An insect figure's head is two folded steel frames, and this part is one of the members that hold it to the circuit board. It works in the lower half of the neck; a separate member above takes the pull.

Datum: the centre of a 1.1 mm hole, at the top face of the 1 mm board. The frame's rear arm crosses 4.7 to 5.7 mm ahead, its underside 4.3 mm up. Further on, from 10.5 to 18.5 mm ahead, there is an upright wall of the frame, its face 0.45 mm to the inboard side of the hole's centre. A coil swings with 7.9 mm radius about an axis 9.05 mm outboard and 6.5 mm up; leave it at least 0.5 mm.

A 5 N push on the front of the head, on its centre line, sends 11 N down through this part. Pushes off to one side add some twist, so keep a good margin. It must not stay bent. 400 a year.

One bend in a 0.9 mm wire does this job. The wire passes through the board with 0.6 mm showing below for solder, rises, and turns forward so that its centre is 3.85 mm above the board. There its top touches the underside of the rear arm, and its side lies against the frame's wall. It runs 16.5 mm forward, which gives 6 mm of overlap on the wall for soldering. The swinging coil stays about 1 mm away.

The load sets the material. With 11 N at the arm, 4.7 mm from the upright, the bending moment is about 52 N mm. The section modulus is 0.072 mm³, so the stress is about 720 MPa. Soft wire would fold. Hard-drawn spring steel, with a tensile strength near 2000 MPa, leaves margin for twist. It is bent to a 1.8 mm radius, two diameters, and tinned so that it solders easily to both frame and board.

The model, in build123d:

```python
"""Head tie."""

from math import radians, tan
from build123d import *

ARM_W = 4.4
BOARD_T = 1
BOARD_TOP = -6.5
LEAD_OUT = 0.6
WIRE_D, WIRE_BEND_R = 0.9, 1.8
TIE_Y = 25.5
TIE_END = 9
TIE_Z = -(ARM_W + WIRE_D) / 2
TIE_CORNERS = [(0, 0, -BOARD_T - LEAD_OUT), (0, 0, TIE_Z - BOARD_TOP), (0, TIE_END - TIE_Y, TIE_Z - BOARD_TOP)]
corners = TIE_CORNERS
diameter = WIRE_D
radius = WIRE_BEND_R

corners = [Vector(c) for c in corners]
with BuildPart() as wire:
    with BuildLine() as path:
        start = corners[0]
        for before, corner, after in zip(corners, corners[1:], corners[2:]):
            come, go = (corner - before).normalized(), (after - corner).normalized()
            setback = radius * tan(radians(come.get_angle(go)) / 2)
            Line(start, corner - come * setback)
            start = corner + go * setback
            TangentArc(corner - come * setback, start, tangent=come)
        Line(start, corners[-1])
    with BuildSketch(Plane(corners[0], z_dir=corners[1] - corners[0])):
        Circle(diameter / 2)
    sweep(path=path.wire())

result = wire.part
```
